At the end of a row of four AA cells, one contact presses on the last cell's flat minus end and takes the black supply lead, which is soldered on. It is fixed to the inside of the holder's end wall by a rivet on the cell's axis, with a shank 2.5 mm in diameter and a head 4.2 mm wide and 0.7 mm high. A seated cell ends 3.8 mm from the wall. Below the contact, a hollow 0.8 mm deep with a radius of 4.45 mm about the same axis is there to steady it. It must keep pressing through knocks and many changes of cells, and carry up to 2.7 A. One goes into each holder, 30,000 a year.

Only 3.8 mm is left behind the cell, yet the contact needs a long stroke. A conical spring closes lower than a straight one, because its turns partly sink into each other.

It is wound from 0.6 mm nickel-plated spring steel wire, 10.5 mm long when free, with 3.5 turns tapering from 4.1 to 2.5 mm mean radius. That makes about 1.2 N/mm, so a seated cell is pressed with 1.2 x 6.7 = 8 N, and slightly more once the large turns touch.

The wire starts as an eye round the rivet's shank, under its head, then swings out into a flat base turn that lies in the hollow. Eye and spring share one axis, so no separate tag is needed and the lead is soldered to the wire. The last half turn is flat for the cell, and its inside just clears the rivet's head.

CAD program (CadQuery, mm):

```python
"""End spring."""

import math
import cadquery as cq

RIVET_D = 2.5
SPRING_WIRE, SPRING_RADII, SPRING_COILS, SPRING_FREE = 0.6, (4.1, 2.5), 3.5, 10.5
EYE_TURN, BASE_TURN, TIP_TURN = 270, 240, 180  # the flat turns, in degrees
EYE_R = (RIVET_D + SPRING_WIRE) / 2


def cone_turns():
    """Base turn, cone and tip of a contact spring, as (degrees to the left, radius, pitch). Drawn free; a cell presses it to 3.8 mm with 9 N."""
    base, tip = SPRING_RADII
    halves, pitch = round(2 * SPRING_COILS), (SPRING_FREE - SPRING_WIRE) / SPRING_COILS
    return [(BASE_TURN, base, 0), *[(180, base + (tip - base) * (k + 0.5) / halves, pitch) for k in range(halves)], (TIP_TURN, tip, 0)]


def end_spring_run():
    """Start, heading and moves of the wire: its eye lies inside its own base turn, which takes the black lead. z = 0 is the inside of the end wall, with the rivet on the z axis; +y points down in the holder."""
    heading = 270 - EYE_TURN
    a = math.radians(heading)
    start = cq.Vector(EYE_R * math.sin(a), -EYE_R * math.cos(a), SPRING_WIRE / 2)
    return start, heading, [(EYE_TURN, EYE_R, 0), (180, (EYE_R + SPRING_RADII[0]) / 2, 0), *cone_turns()]


def formed_wire(start, heading, moves):
    points = [start]
    for angle, radius, pitch in moves:
        steps = round(angle / 15)
        step = angle / steps
        chord = 2 * radius * math.sin(math.radians(step / 2))
        for _ in range(steps):
            a = math.radians(heading + step / 2)
            points.append(points[-1] + cq.Vector(chord * math.cos(a), chord * math.sin(a), pitch * step / 360))
            heading += step
    path = cq.Workplane("XY").spline(points)
    section = cq.Plane(origin=start, normal=path.val().tangentAt(0))
    return cq.Workplane(section).circle(SPRING_WIRE / 2).sweep(path)


result = formed_wire(*end_spring_run())
```
